Each wing of a small flapping bird is steered by a thin strut from the stem below. Its length decides the wing's angle, so the two on a bird must be alike. The datum is the lower pivot's axis, level and lengthwise.
- Lower pivot: a bush 2.3 mm across and 0.9 long, under a screw head of 3.2 mm.
- Upper end: it hangs in a ring of 0.6 mm wire, 0.8 mm inside, under the wing. The ring lies square to the pivot's axis.
- From the pivot's axis to the ring's centre: 62.8 mm, the upper end 4.5 mm further back along the axis.
- It rocks about 5 degrees below, while the ring turns about 90.
- Load: 0.1 N, mostly in compression; about 3 N when someone presses the wing's tip, which a stop catches further down.
- It is hooked on once the bird is in place, and should be barely visible.
- 800 a year.

Barely visible means wire, and the question is how thin. At 0.5 mm a strut of this length buckles at π² × 592/62.8² = 1.5 N, fifteen times its running load. A pressed wing bows it, and can leave it bent. One piece of stainless wire makes strut and both eyes.

The lower eye is 2.5 mm inside, free on the bush but held by the screw's head. The strut leans back by about 4 degrees, which tilts an eye of 3.5 mm by 0.25; the bush leaves 0.4 beside the wire, so it doesn't bind.

The upper eye is 0.9 mm inside for the 0.6 mm ring, and stands square to the lower one so that eye and ring interlock like a chain. A short neck centres it over the strut, which keeps the load in line there. Below, the strut stands 1.5 mm beside the pivot's axis, but at 0.1 N that bends the wire with only 12 N/mm². To hook it on, the eye is twisted open sideways, which keeps its length. Two are bent in a row and stay together as a pair.

CAD program (CadQuery, mm):

```python
"""Link. A straight wire along y, with the origin on the wire, level with the pivot. The lower eye is curled toward -x, so the pivot's axis runs along z at x = -1.5; the upper is centred by a neck and stands square to it.
LINK_L runs from the pivot's axis to the middle of the wire at the top of the upper eye, which lies in the ring's centre; the eyes' own centres are 62.1 apart."""

import math
import cadquery as cq

LINK_WIRE = 0.5
LINK_L, LINK_LOW_R, LINK_LOW_CURL = 62.8, 1.5, 310
LINK_TOP_R, LINK_NECK, LINK_TOP_CURL = 0.7, 60, 290
LINK_EYE_RISE = 2 * LINK_TOP_R * math.sin(math.radians(LINK_NECK))
LINK_STEM = math.sqrt(LINK_L**2 - LINK_LOW_R**2) - LINK_EYE_RISE - LINK_TOP_R

stem = cq.Workplane("XZ").circle(LINK_WIRE / 2).extrude(-LINK_STEM)
low_eye = (
    cq.Workplane("XZ")
    .circle(LINK_WIRE / 2)
    .revolve(LINK_LOW_CURL, (-LINK_LOW_R, 0), (-LINK_LOW_R, -1))
)
neck = (
    cq.Workplane("XZ", origin=(0, LINK_STEM, 0))
    .circle(LINK_WIRE / 2)
    .revolve(LINK_NECK, (0, LINK_TOP_R), (1, LINK_TOP_R))
)
neck_end = cq.Plane(
    origin=(0, LINK_STEM + LINK_EYE_RISE / 2, LINK_TOP_R / 2),
    xDir=(1, 0, 0),
    normal=(0, math.cos(math.radians(LINK_NECK)), math.sin(math.radians(LINK_NECK))),
)
top_eye = (
    cq.Workplane(neck_end)
    .circle(LINK_WIRE / 2)
    .revolve(LINK_TOP_CURL, (0, LINK_TOP_R), (-1, LINK_TOP_R))
)

result = stem.union(low_eye).union(neck).union(top_eye)
```
